The last turns at the top and bottom of a transformer coil have no turns beyond them to hold them in place. They must be bound to the insulating collar at the coil's end.

- The coil is 144.4 × 259.8 mm outside, with 39.2 mm corners.
- From each end, the first 10.4 mm is collar. Then come turns at a pitch of 7.6 mm, with edges bevelled by 0.9 mm. At least two turns must be held.
- At the front, pads under the tap connections begin 29.6 mm from the coil's end.
- An insulating sheet stands 4.3 mm from the coil's side.
- At the lower end, the winding's last strip leaves through an open notch in the collar's outer face, and must stay in it.
- A short circuit drives 835 A through the turns and pushes them outward.
- Hot spots of 220 °C.
- Six in each transformer, 2,400 a year.

Glass tape is wound round the whole coil, over the collar and the end turns together. It needs no fastening point on the winding, and glass keeps its strength at 220 °C.

The band is 25 mm wide. The collar takes 10.4 mm of that and the turns 14.6 mm. The flat outer face of the second turn ends 2 × 7.6 − 0.9 = 14.3 mm from the collar, so both turns are held across their full flats. On the other side 4.6 mm remains to the tap pads.

At 0.5 mm thick, the band leaves 3.8 mm to the sheet beside the coil. It runs right round the coil over its 39.2 mm corners, so the outward push becomes tension in the tape. At the lower end it also closes the open notch and keeps the leaving strip in the collar.

CAD program (FreeCAD, mm):

```python
"""End band."""

import FreeCAD as App
import Part
from FreeCAD import Vector

LEG_W = 70
STACK = 110
WEDGE_GAP = 8
TUBE_T, SECONDARY_BUILD, BARRIER_T, PRIMARY_HALF = 2, 14, 1, 9
END_BAND_W, END_BAND_T = 25, 0.5
SHIELD_T = 0.2
LAP_STRIP_T = 0.5
SHIELD_STEP = SHIELD_T + LAP_STRIP_T
DUCT = 10  # at front and rear only; in the windows the layers lie on each other


def over(outline, build, duct=0):
    """The outline (half width, half depth, corner radius) after winding on a build and laying in a duct."""
    return outline[0] + build, outline[1] + build + duct, outline[2] + build


TUBE_IN = (LEG_W / 2 + 1, STACK / 2 + WEDGE_GAP, 3)
TUBE_OUT = over(TUBE_IN, TUBE_T)
SECONDARY_IN = over(TUBE_OUT, 0, DUCT)
SECONDARY_OUT = over(SECONDARY_IN, SECONDARY_BUILD)
BARRIER_IN = over(SECONDARY_OUT, 0, DUCT)
SHIELD_IN = over(BARRIER_IN, BARRIER_T)
SHIELD_OUT = over(SHIELD_IN, SHIELD_T)
PRIMARY_IN = over(SHIELD_OUT, BARRIER_T, SHIELD_STEP)
PRIMARY_MID = over(PRIMARY_IN, PRIMARY_HALF)
PRIMARY_OUT = over(PRIMARY_MID, PRIMARY_HALF, DUCT)


def rounded_rectangle(outline):
    """Face inside an outline, centred on the origin."""
    x, y, r = outline
    cx, cy = x - r, y - r
    up = Vector(0, 0, 1)
    return Part.Face(Part.Wire([
        Part.makeLine(Vector(x, -cy, 0), Vector(x, cy, 0)),
        Part.makeCircle(r, Vector(cx, cy, 0), up, 0, 90),
        Part.makeLine(Vector(cx, y, 0), Vector(-cx, y, 0)),
        Part.makeCircle(r, Vector(-cx, cy, 0), up, 90, 180),
        Part.makeLine(Vector(-x, cy, 0), Vector(-x, -cy, 0)),
        Part.makeCircle(r, Vector(-cx, -cy, 0), up, 180, 270),
        Part.makeLine(Vector(-cx, -y, 0), Vector(cx, -y, 0)),
        Part.makeCircle(r, Vector(cx, -cy, 0), up, 270, 360),
    ]))


def band(inner, outer):
    """Section of a coil layer between two outlines."""
    return rounded_rectangle(outer).cut(rounded_rectangle(inner)).Faces[0]


def make_end_band():
    """Binds the last two turns to the collar. Origin on the coil's axis at the band's mid-height, 12.5 mm from the coil's end."""
    section = band(PRIMARY_OUT, over(PRIMARY_OUT, END_BAND_T))
    return section.translated(Vector(0, 0, -END_BAND_W / 2)).extrude(Vector(0, 0, END_BAND_W))


result = make_end_band()
Part.show(result)
```
